Three full-height PCI cards in a mobile robot's computer need their brackets held at the top, as a desktop case would do. Measured from the upper face of the 2 mm floor, the brackets' top tabs lie at 116 mm; the brackets are 120 mm long, and their lower tongues pass through slots in the floor. The cards are 20.32 mm apart. Each bracket's tab points to the rear and takes an M3 screw 9.6 mm behind the bracket's outer face and 2.8 mm to one side of its middle. The floor has two 3.2 mm rivet holes for the bar, 85 mm apart and 11.1 mm behind the brackets' outer faces; the point midway between them lies 0.2 mm from the middle bracket's middle, on the side away from its screw. Plugs must reach the cards' connectors from the rear, between 50 and 82 mm up. Each card weighs 0.13 kg and rests in its own socket; knocks reach 5 g. Five are needed a year.

The sockets carry the cards, so the bar only has to steady three bracket tops at the right height. Aluminium sheet of 1.5 mm, laser-cut and folded, does that, and it stays bare because it is inside the computer.

The web is 100 mm wide, and the shelf on top lies 116 mm over the floor. Shelf and feet all turn to the rear. A shelf turned forward would block the brackets, which come down 0.6 mm ahead of the web.

Three windows, 13 mm wide and 86 mm high, stand at the cards' pitch and leave ribs of 7.3 mm between them. They reach from 17 to 103 mm up, so the cards' connectors can be plugged from behind.

The 17 mm shelf has three 4.2 mm holes for M3 clinch nuts, since 1.5 mm sheet holds too little thread. Each foot is 15 mm wide with one 3.2 mm rivet hole.

The part in CadQuery (millimetres):

```python
"""Card bar. Shelf and feet point to the rear (-y), so that the brackets' tongues reach their slots in the floor.
The origin lies on the floor's upper face, on the robot's centre line, 107.9 mm ahead of the brackets' outer faces."""

import cadquery as cq

clinch = {3: (4.2, 6.3, 1.5), 5: (6.4, 8.7, 2), 6: (8.7, 11, 4)}  # shank, body and height of self-clinching nuts
rivet_hole = 3.2
sheet_t = 1.5
rivet_edge = 9
slot_x = [20.32 * k - 11.9 for k in range(3)]  # PCI slot pitch
pci_offset = 7.2
card_bar_y, card_bar_x, card_bar_w, card_bar_h, card_bar_flange, card_bar_tab = -110, 15.4, 100, 116, 17, 15
card_bar_rivets = [(card_bar_x + s * (card_bar_w - card_bar_tab) / 2, card_bar_y - rivet_edge) for s in (-1, 1)]

card_screws = [(x + 10, card_bar_y + sheet_t - rivet_edge) for x in slot_x]

back = 2 * sheet_t  # from a bend's outer corner to where its radius begins
left, face = card_bar_x - card_bar_w / 2, card_bar_y + sheet_t
rear = face - card_bar_flange

# Bent sheet, seen from the side
bar = (
    cq.Workplane("YZ", origin=(left, 0, 0))
    .moveTo(rear, 0)
    .lineTo(face - back, 0)
    .tangentArcPoint((face, back), relative=False)
    .lineTo(face, card_bar_h - back)
    .tangentArcPoint((face - back, card_bar_h), relative=False)
    .lineTo(rear, card_bar_h)
    .lineTo(rear, card_bar_h - sheet_t)
    .lineTo(face - back, card_bar_h - sheet_t)
    .tangentArcPoint((face - sheet_t, card_bar_h - back), relative=False)
    .lineTo(face - sheet_t, back)
    .tangentArcPoint((face - back, sheet_t), relative=False)
    .lineTo(rear, sheet_t)
    .close()
    .extrude(card_bar_w)
)

# Gap between the feet
gap = cq.Workplane("XY", origin=(card_bar_x, rear, 0)).box(
    card_bar_w - 2 * card_bar_tab, card_bar_flange, back, centered=(True, False, False)
)
bar = bar.cut(gap).edges("|Z").edges("<Y").fillet(2)

# Card slots
window = cq.Sketch().rect(13, 86).vertices().fillet(2)
windows = (
    cq.Workplane("XZ", origin=(0, card_bar_y, 0))
    .pushPoints([(x + pci_offset, card_bar_h / 2 + 2) for x in slot_x])
    .placeSketch(window)
    .extrude(-sheet_t)
)

# Rivet holes in the feet, nut holes in the shelf
rivets = cq.Workplane("XY").pushPoints(card_bar_rivets).circle(rivet_hole / 2).extrude(sheet_t)
screws = (
    cq.Workplane("XY", origin=(0, 0, card_bar_h))
    .pushPoints(card_screws)
    .circle(clinch[3][0] / 2)
    .extrude(-sheet_t)
)

result = bar.cut(windows).cut(rivets).cut(screws)
```
